- This rod joins piston and rod eye in the hydraulic cylinder that bends a subsea arm's elbow.
- Over the joint's 90° the cylinder's two pins stand 172.5 to 217.7 mm apart.
- Measured from the anchor pin, the piston's front face can travel from 39.7 to 85.3 mm. The eye's shoulder lies 20 mm short of the lever pin.
- Piston: M8 thread, 19.7 mm long. Eye: M8 thread, 12 mm deep.
- The rod slides through a plain bush of 10.03 mm bore, a 10 mm lip seal and a 10 mm wiper.
- Loads at the relief valves' 100 bar: 4.9 kN push, 4.1 kN pull.
- Oil on one side, seawater and grit on the other. 12 a year.

The length has to centre the piston's travel on the joint's: (172.5 + 217.7) / 2 − (39.7 + 85.3) / 2 − 20 = 112.6 mm. I make it 112.5 mm between shoulders, so both ends of the elbow's range fall at the piston's stops.

The wet end calls for stainless 316. The rod is turned from bright bar and ground to 9.96 mm, which gives the lip seal a smooth track and the bush 0.07 mm of play.

Each end has a shoulder that seats on its neighbour, and an M8 stub: 14 mm for the piston, 10 mm for the eye's shallower thread. A 2 mm relief behind each thread lets the shoulder close fully. That relief, 6.25 mm across, is the weakest section: 4,120 N / 30.7 mm² = 134 MPa. Pushing is no danger: a 10 mm rod this short yields before it buckles, and with 316's 205 MPa that takes 205 × 77.9 mm² = 16 kN, about three times the load.

The part in CadQuery (millimetres):

```python
"""Elbow piston rod."""

import cadquery as cq

PITCH = {3: 0.5, 4: 0.7, 5: 0.8, 6: 1, 8: 1.25, 10: 1.5, 14: 1.5, 16: 1.5, 18: 1.5, 24: 1.5, 30: 1.5, 45: 1.5}
PLAY = 0.04  # off a shaft or spigot
ROD_D = 10
LONG_ROD_L = 112.5


def turn(profile):
    """Revolves a profile of (radius, z) about z."""
    return cq.Workplane("XZ").polyline(profile).close().revolve(360, (0, 0), (0, 1))


ROD_STUBS = (14, 10)
d = ROD_D
length = LONG_ROD_L
thread = 8
stubs = ROD_STUBS

r, t, root, relief = (d - PLAY) / 2, thread / 2, thread / 2 - 0.7 * PITCH[thread], 2
end = [(r, -0.3), (r - 0.03 * d, 0), (root, 0), (root, relief), (t, relief)]
back, front = ([*end, (t, stub - 0.8), (t - 0.8, stub), (0, stub)] for stub in stubs)

result = turn([(u, -v) for u, v in back[::-1]] + [(u, length + v) for u, v in front])
```
